Design the skeleton of a robot's forearm. It turns with a small drive at its top, carries the wrist at its lower end, and holds the wrist's drives.

Datum: centre of the roll drive's output face; x across, y back, depths downward.
- Roll drive: 12 mm spigot, four M3 and one 3 mm dowel on a 22 circle. The fixed part above leaves 1 mm.
- Wrist joint: a small cross, 14 wide, at depth 141. Its 4 mm steel pins lie along x, reach 12.5 to each side and rock ±25° in this frame.
- Two linear drives: rods at x ±11, y −18, bodies at depths 15 to 79. Their mounting faces are at y −2.5, with M3 at depths 31 and 67.
- A 54 × 40 circuit board, on 5 mm spacers, with M3 screws at x ±23.5, depth 51.
- A 4 mm cable comes down through the drive's centre.
- Worst load: 190 N sideways at the wrist, 27 N m at the top.
- Covers fix to it. 200 a year.

The linear drives want a flat wall at y −2.5, and the board can use its other side, so the core is a 5 mm web. Alone it would be weak against the sideways load. Two rails, 10 × 14, run down its edges; with them the 27 N m gives about 36 MPa.

The drive's pad is only 34 wide and the rails start at x ±27. A 14 × 6 bar across the top ties them together; without it only the thin web would link them. Each side of the bar is twisted by 13 N m, about 104 MPa in shear if the web gives no help. 6061-T6 bears that, and I mill it from a block.

Below, the frame narrows to two 4.5 mm prongs, 15 apart, with 4.1 mm holes. The wrist's steel pins rock directly in them, so the piece is hard-anodised against wear.

A slot under the pad lets the cable out to the board, and a window lower down opens the web above the wrist. M3 holes in the rails hold the covers.

The model, in FreeCAD:

```python
"""Forearm frame. A web with two rails, between a pad on the roll drive and the wrist's fork. A bar across the top ties the rails to the pad.

z points up, and the drive's output face lies at z = -283, so a depth is -283 - z."""

import math
import FreeCAD as App
import Part
from FreeCAD import Vector

WRIST = -424
SMALL = dict(plate=5, screw=3, bolts=4, flange_circle=22, dowels=1, grip=6, spigot=12)
CLEARANCE = {2: 2.4, 2.5: 2.9, 3: 3.4, 4: 4.5}
SLIP = 0.03
RUN = 0.1
FOREARM_FACE = -277
PUSHER_X = 11
PUSHER_WEB = 2.5
PUSHER_BOLTS = (-314, -350)
WRIST_CROSS = 7
WRIST_GAP = 0.5
HAND_BOARD_Z = -334
HAND_BOLTS = [(-23.5, 0), (23.5, 0)]
X, Y, Z = Vector(1, 0, 0), Vector(0, 1, 0), Vector(0, 0, 1)


def at_y(y):
    """A sketch plane with x across and z up."""
    return App.Placement(Vector(0, y, 0), App.Rotation(X, 90))


def at_x(x):
    """A sketch plane with y across and z up."""
    return App.Placement(Vector(x, 0, 0), App.Rotation(Vector(1, 1, 1), 120))


def circle_of(d, count, first, z):
    angles = [math.radians(first + 360 * k / count) for k in range(count)]
    return [Vector(d / 2 * math.cos(a), d / 2 * math.sin(a), z) for a in angles]


def both_sides(*corners):
    """The corners of an outline's right half, and their mirror images."""
    return [*corners, *((-c[0], *c[1:]) for c in reversed(corners))]


def outline(plane, corners):
    """A polygon on the plane; a corner's third number rounds it."""
    points = [plane.multVec(Vector(c[0], c[1], 0)) for c in corners]
    bends = []
    for i, corner in enumerate(corners):
        p = points[i]
        if len(corner) < 3:
            bends.append((p, None, p))
            continue
        r = corner[2]
        back = (points[i - 1] - p).normalize()
        ahead = (points[(i + 1) % len(points)] - p).normalize()
        half = back.getAngle(ahead) / 2
        reach = r / math.tan(half)
        middle = p + (back + ahead).normalize() * (r / math.sin(half) - r)
        bends.append((p + back * reach, middle, p + ahead * reach))
    edges = []
    for i, (start, middle, end) in enumerate(bends):
        edges.append(Part.LineSegment(bends[i - 1][2], start).toShape())
        if middle is not None:
            edges.append(Part.Arc(start, middle, end).toShape())
    return Part.Face(Part.Wire(edges))


def block(x0, x1, y0, y1, z0, z1):
    return Part.makeBox(x1 - x0, y1 - y0, z1 - z0, Vector(x0, y0, z0))


def holes(points, way, d, depth):
    return [Part.makeCylinder(d / 2, depth, p, way) for p in points]


def lead_in(z, d):
    """Chamfers the mouth of a bore that opens upwards at z."""
    return Part.makeCone(d / 2 - 0.1, d / 2 + 0.4, 0.5, Vector(0, 0, z - 0.5))


def flange_seat(z, size, thick):
    """Pilot bore, dowel holes and bolt circle in a link that bears on a drive's output."""
    return [
        *holes([Vector(0, 0, z)], -Z, size["spigot"], thick + 4),
        lead_in(z, size["spigot"]),
        *holes(circle_of(size["flange_circle"], size["dowels"], 90, z), -Z, size["screw"] + SLIP, thick),
        *holes(circle_of(size["flange_circle"], size["bolts"], 45, z), -Z, CLEARANCE[size["screw"]], thick),
    ]


FOREARM_POSTS = [Vector(x, 7, z) for x in (-32.5, 32.5) for z in (-299, -380)]


def pusher_screws(x):
    return [Vector(x, PUSHER_WEB, z) for z in PUSHER_BOLTS]


def hand_board_posts():
    return [Vector(x, PUSHER_WEB, HAND_BOARD_Z + z) for x, z in HAND_BOLTS]


rail, lug = FOREARM_POSTS[-1].y, WRIST_CROSS + WRIST_GAP
top = FOREARM_FACE - SMALL["plate"] - 1
under = top - SMALL["grip"]

frame = outline(at_y(-rail), both_sides(
    (37, top, 4), (37, -386, 5), (12, -400, 8), (12, WRIST - 6), (lug, WRIST - 6), (lug, WRIST + 13, 3.2))).extrude(Y * (2 * rail))
for window in (both_sides((6.3, under, 3.2), (6.3, -306, 3.2)),
               both_sides((16, -360, 5.2), (16, -388, 5.2))):
    frame = frame.cut(outline(at_y(-rail), window).extrude(Y * (2 * rail)))
for way in (-1, 1):
    pocket = outline(at_y(way * PUSHER_WEB), both_sides((27, under, 5.2), (27, -404)))
    frame = frame.cut(pocket.extrude(Y * (way * rail)))
side = outline(at_x(-40), both_sides((rail, top), (rail, WRIST + 12), (6, WRIST + 6), (6, WRIST - 6, 5.5)))
frame = frame.common(side.extrude(X * 80))
frame = frame.fuse(block(-17, 17, -16, 16, under, top)).removeSplitter()

cutters = [
    *flange_seat(top, SMALL, SMALL["grip"]),
    *holes(FOREARM_POSTS, -Y, 3, 2 * rail),
    *holes(pusher_screws(-PUSHER_X) + pusher_screws(PUSHER_X), -Y, CLEARANCE[3], 2 * PUSHER_WEB),
    *holes(hand_board_posts(), -Y, 3, 2 * PUSHER_WEB),
    *holes([Vector(12, 0, WRIST)], -X, 4 + RUN, 24),
]
for cutter in cutters:
    frame = frame.cut(cutter)

result = frame.removeSplitter()
Part.show(result)
```
